A walking toy dinosaur has a trunk in two halves, left and right, that meet in a cone under the head. A brown ring must cover the cone's foot and tie the halves together there.

Datum: centre of the cone's foot plane, which leans forward by 10 degrees.
- Cone: 41.2 mm across at the foot, about 35.5 mm at its top, 7 mm higher.
- A key on the cone's front, 4 mm wide and about 4.5 mm high, half on each trunk half.
- The trunk's skin ends at 42 mm across and must be covered.
- Below the foot plane the skin widens. It passes 45 mm across about 1 mm down at the rear and 3 mm down at the sides.
- A screw hole in the right trunk half, about 5 mm wide and 13 mm behind the datum, opens through the skin and reaches 3 mm below the foot plane.
- The head's nearly level floor is 8.7 mm above the datum and turns 30 degrees each way without touching.
- Permanent; no edge for a child's fingers to lift.
- Indoor use, 100,000 a year.

The ring has to hide a seam, hold two halves together and stay under a turning head. ABS suits it: it can be cemented to a trunk of the same plastic, and moulding gives the colour and shape in one step.

The inside follows the cone with 0.08 mm a side for cement. A pocket with 0.15 mm of room takes the key, so the ring goes on one way round and cannot turn.

Outside it is 45 mm across at the foot and falls to 39.8 mm at the top. That leaves walls of about 1.8 mm below and 1.6 mm above. The top leans by only 5 degrees, half as much as the foot, which brings it nearer to level. At its highest point, the rear, it still clears the head's floor by about 0.9 mm. The mould parts along the ring's lower edge. The gate enters the bore from the open middle, and its scar, trimmed flush, is hidden against the cone.

A ring that stops at the foot plane leaves an edge to lift. It stands 1.5 mm a side out over the trunk's skin, which falls away below it, so a gap of about 1 mm at the rear to 3 mm at the sides is open to a fingernail. A ring of 42 mm would be flush, but only 0.3 mm thick at its foot. So the 45 mm outside runs on below the foot plane as a skirt, by about 1 mm at the rear and 2.5 mm at the sides, and its underside is cut to the skin. About 0.15 mm of room is left there, too little for a fingernail. The skirt runs out to a thin edge, which lies close to the trunk all round but for one place. Over the screw hole it ends about 1.7 mm below the foot plane, so an opening about 1.3 mm high and 4.5 mm wide is left under it, where a fingernail still reaches the edge. The trunk's designer is asked for an ABS plug, cemented into the hole flush with the skin before the ring goes on. Until then the ring misses the need for no edge to lift.

The part in CadQuery (millimetres):

```python
"""Collar, drawn where it stands in the toy, which faces -Y with Z up. The datum, the centre of the cone's foot plane, is at (0, -30, 84.3)."""

import math
import cadquery as cq

DRAFT = 0.6
COLLAR_Y, COLLAR_Z, COLLAR_TILT, THROAT_D = -30, 84.3, 10, 42
NECK_Y = -28
NECK_Z = 93
NECK_LEAN = 0.7
COLLAR_D, COLLAR_TOP_D, COLLAR_TOP_Z, COLLAR_TOP_TILT = 45, 39.8, 90.2, 5
COLLAR_KEY_W, COLLAR_KEY_H, GLUE_GAP = 4, 4.5, 0.08
SKIRT_L, SKIN_GAP = 3.2, 0.15  # the skirt is drawn longer than it ends up, and cut to the trunk's skin with this room
# The trunk's skin, from just above the cone's foot. Each row: top y, top z, bottom y, bottom z, half width, depth of the lower part, fullness above, fullness below.
SKIN_ROWS = [
    (-9.6, 88.09, -50.25, 81.69, 20.69, 20.76, 1.97, 1.99),
    (-7.94, 87.22, -52.82, 75.45, 22.54, 22.19, 2.14, 2.03),
    (-6.7, 86.64, -54.18, 70.24, 23.56, 22.99, 2.31, 2.06),
    (-2.5, 85.5, -49.5, 50.5, 24.3, 23.5, 3, 2.15),
]
THROAT = cq.Plane(cq.Location((0, COLLAR_Y, COLLAR_Z), (COLLAR_TILT, 0, 0)))
X = cq.Vector(1, 0, 0)
NECK = cq.Plane(cq.Location((0, NECK_Y, NECK_Z), (-NECK_LEAN, 0, 0)))
COLLAR_TOP = cq.Plane(cq.Location((0, COLLAR_Y - 1, COLLAR_TOP_Z), (COLLAR_TOP_TILT, 0, 0)))


def ruled_loft(*sections):
    """A solid with straight sides through the wires of the sections."""
    return cq.Workplane(obj=cq.Solid.makeLoft([section.val() for section in sections], True))


def throat_cone(grow=0.0):
    top = cq.Plane(NECK.toWorldCoords((0, COLLAR_Y - 1.2 - NECK_Y, 1)), NECK.xDir, NECK.zDir)
    return ruled_loft(
        cq.Workplane(THROAT).circle((THROAT_D - 0.8 + grow) / 2),
        cq.Workplane(top).circle((THROAT_D - 8.6 + grow) / 2),
    )


def collar_key(grow=0.0):
    """It stands on the front of the neck's cone, half on each side of the seam."""
    lean = math.radians(-3)
    plane = cq.Plane(
        THROAT.toWorldCoords((0, 2.2 - THROAT_D / 2, COLLAR_KEY_H / 2 - 0.4)),
        cq.Vector(0, math.cos(lean), math.sin(lean)),
        X,
    )
    return (
        cq.Workplane(plane)
        .rect(2.6 + 2 * grow, COLLAR_KEY_H + 0.4 + 2 * grow)
        .extrude(COLLAR_KEY_W / 2 + grow, taper=1)
        .mirror("YZ", union=True)
    )


def trunk_skin():
    """The trunk below the ring, larger by the room between them."""
    wires = []
    for y1, z1, y0, z0, half, below, n_above, n_below in SKIN_ROWS:
        up, points = cq.Vector(0, y1 - y0, z1 - z0), []
        for k in range(48):
            s, c = math.sin(k * math.pi / 24), math.cos(k * math.pi / 24)
            high, n = (up.Length - below, n_above) if c > 0 else (below, n_below)
            r = (abs(s) ** n + abs(c) ** n) ** (-1 / n)
            rise = (high + SKIN_GAP) * r * c * (1 - 0.02 * r * abs(s))  # 0.02: the trunk's draft at top and bottom
            points.append(cq.Vector(0, y0, z0) + X * ((half + SKIN_GAP) * r * s) + up.normalized() * (below + rise))
        wires.append(cq.Wire.assembleEdges([cq.Edge.makeSpline(points, periodic=True)]))
    return cq.Workplane(obj=cq.Solid.makeLoft(wires, True))


def skirt():
    """It carries the ring's outside down to the trunk's skin, and widens downward by the draft."""
    r = COLLAR_D / 2
    outside = ruled_loft(
        cq.Workplane(THROAT).circle(r),
        cq.Workplane(THROAT).workplane(offset=-SKIRT_L).circle(r + SKIRT_L * math.tan(math.radians(DRAFT))),
    )
    return outside.cut(trunk_skin())


# keyed and cemented on the cone of the neck
collar = (
    ruled_loft(
        cq.Workplane(THROAT).circle(COLLAR_D / 2),
        cq.Workplane(THROAT).workplane(offset=0.8).circle(COLLAR_D / 2),
        cq.Workplane(COLLAR_TOP).circle(COLLAR_TOP_D / 2),
    )
    .cut(throat_cone(2 * GLUE_GAP))
    .cut(collar_key(0.15))
    .union(skirt())  # it closes the gap over the trunk's skin, but not over the screw hole
)

result = collar
```
